Grease pumped into a cylinder tensions the track of a 5 t base. The cylinder lies inside the track beam and pushes back on a thrust block. Lengths are forward from the block's front face.

- The block is 40 mm high and has a 20 mm hole, 27 mm deep, and an M8 set screw pointing into it 14 mm behind the face.
- The plunger is 50 mm in diameter. Its tip moves between 65 and 155 mm; its spanner flats come back to 210 mm and must stay outside.
- Rod seal: 50 x 60 x 7. Wiper: 50 x 60 x 5.
- The grease valve, M14 x 1.5 with 12 mm of thread and a 20 mm shoulder, points sideways at 50 mm. It stands 36.5 mm above its seat and must end within 74 mm of the axis.
- Free radius around the axis: 37 mm.
- Thrust is 99 kN, at 500 bar; both rise by a tenth at 50 °C.

Sixty a year, from -20 to 50 °C.

A one-piece body avoids a pressure-tight end joint. I turn it from C45 bar, with a 50 mm bore 142 mm deep and a closed end. The bore stops 63 mm from the block, 2 mm past the plunger's rearmost tip, and the mouth is at 205 mm, 5 mm short of the flats.

The outside is 70 mm in diameter, giving 10 mm of wall and about 155 MPa of hoop stress at 500 bar. The 60 mm seal groove leaves only 5 mm. As a free ring it would see about 330 MPa, and 360 MPa at 50 °C, above the yield of normalised C45; it is only 8 mm wide with thicker metal on both sides, but a pressure test must prove it.

The valve seats on a spot face 32 mm from the axis, so it ends at 68.5 mm. A 16 mm passage joins it to the bore. A 44 mm shoulder takes the thrust at about 86 MPa. The 19.6 mm spigot only locates, and its 9 mm groove lets the set screw retain the barrel.

The part in CadQuery (millimetres):

```python
"""Adjuster barrel. z runs backward from the mouth; the thrust block's front face is at z = 205, and the valve points to +x."""

import math
import cadquery as cq

PLUNGER_D = 50
BARREL_D, BARREL_L, BARREL_DEEP, BARREL_TAIL_D, BARREL_TAIL_L = 70, 175, 142, 44, 30
GLAND_D = 60
WIPER_W = 5
ROD_SEAL_AT = 12
ROD_SEAL_GROOVE = 8
SPIGOT_D, SPIGOT_L, SPIGOT_PLAY, KEEPER_AT, KEEPER_GROOVE_D, KEEPER_GROOVE_W = 20, 25, 0.4, 14, 16, 9  # a set screw M8 in the spigot's groove keeps the barrel in the thrust block
VALVE_AT = 155
VALVE_D = 14
VALVE_PITCH = 1.5
VALVE_THREAD_DEEP = 16
VALVE_SEAT = 32
VALVE_SEAT_D = 24
GREASE_WAY_D = 16
CASE_D = 216


def half_section(outside, inside):
    """The section of a turned piece, from (diameter, z) rows with z rising."""
    return cq.Workplane("XZ").polyline([(d / 2, z) for d, z in outside + inside[::-1]]).close()


def blind_hole(d, deep, point=140):
    """A drilled hole with the drill's point, from z = 0 upward."""
    tip = deep + d / 2 / math.tan(math.radians(point / 2))
    return half_section([(d, 0), (d, deep), (0, tip)], [(0, 0)]).revolve(360, (0, 0, 0), (0, 1, 0))


def groove(root, start, wide, out=CASE_D):
    """Section of a groove between the diameters root and out."""
    return half_section([(out, start), (out, start + wide)], [(root, start), (root, start + wide)])


BARREL_SEAT = BARREL_L + BARREL_TAIL_L
BARREL_END, SPIGOT = BARREL_SEAT + SPIGOT_L, SPIGOT_D - SPIGOT_PLAY
BARREL_OUTSIDE = [(BARREL_D - 2, 0), (BARREL_D, 1), (BARREL_D, BARREL_L - 3), (BARREL_D - 6, BARREL_L), (BARREL_TAIL_D, BARREL_L), (BARREL_TAIL_D, BARREL_SEAT),
                  (SPIGOT, BARREL_SEAT), (SPIGOT, BARREL_END - 3), (SPIGOT - 6, BARREL_END)]
BARREL_BORE = [(GLAND_D + 1, 0), (GLAND_D, 0.5), (GLAND_D, WIPER_W), (PLUNGER_D + 1, WIPER_W), (PLUNGER_D, WIPER_W + 1), (PLUNGER_D, BARREL_DEEP)]
GREASE_WAY_END = VALVE_AT + VALVE_D / 2

valve_face = cq.Workplane("YZ", origin=(VALVE_SEAT, 0, VALVE_AT))
valve_drill = (
    blind_hole(VALVE_D - VALVE_PITCH, VALVE_SEAT - 2)
    .rotate((0, 0, 0), (0, 1, 0), -90)
    .translate((VALVE_SEAT, 0, VALVE_AT))
)

barrel = (
    half_section(BARREL_OUTSIDE, BARREL_BORE + [(0, BARREL_DEEP), (0, BARREL_END)])
    .revolve(360, (0, 0, 0), (0, 1, 0))
    .cut(groove(0, ROD_SEAL_AT, ROD_SEAL_GROOVE, GLAND_D).revolve(360, (0, 0, 0), (0, 1, 0)))
    .cut(groove(KEEPER_GROOVE_D, BARREL_SEAT + KEEPER_AT - KEEPER_GROOVE_W / 2, KEEPER_GROOVE_W).revolve(360, (0, 0, 0), (0, 1, 0)))
    .cut(blind_hole(GREASE_WAY_D, GREASE_WAY_END))
    .cut(valve_face.circle(VALVE_SEAT_D / 2).extrude(BARREL_D))
    .cut(valve_face.circle(VALVE_D / 2).extrude(-VALVE_THREAD_DEEP))  # M14 x 1.5
    .cut(valve_drill)
)

result = barrel
```
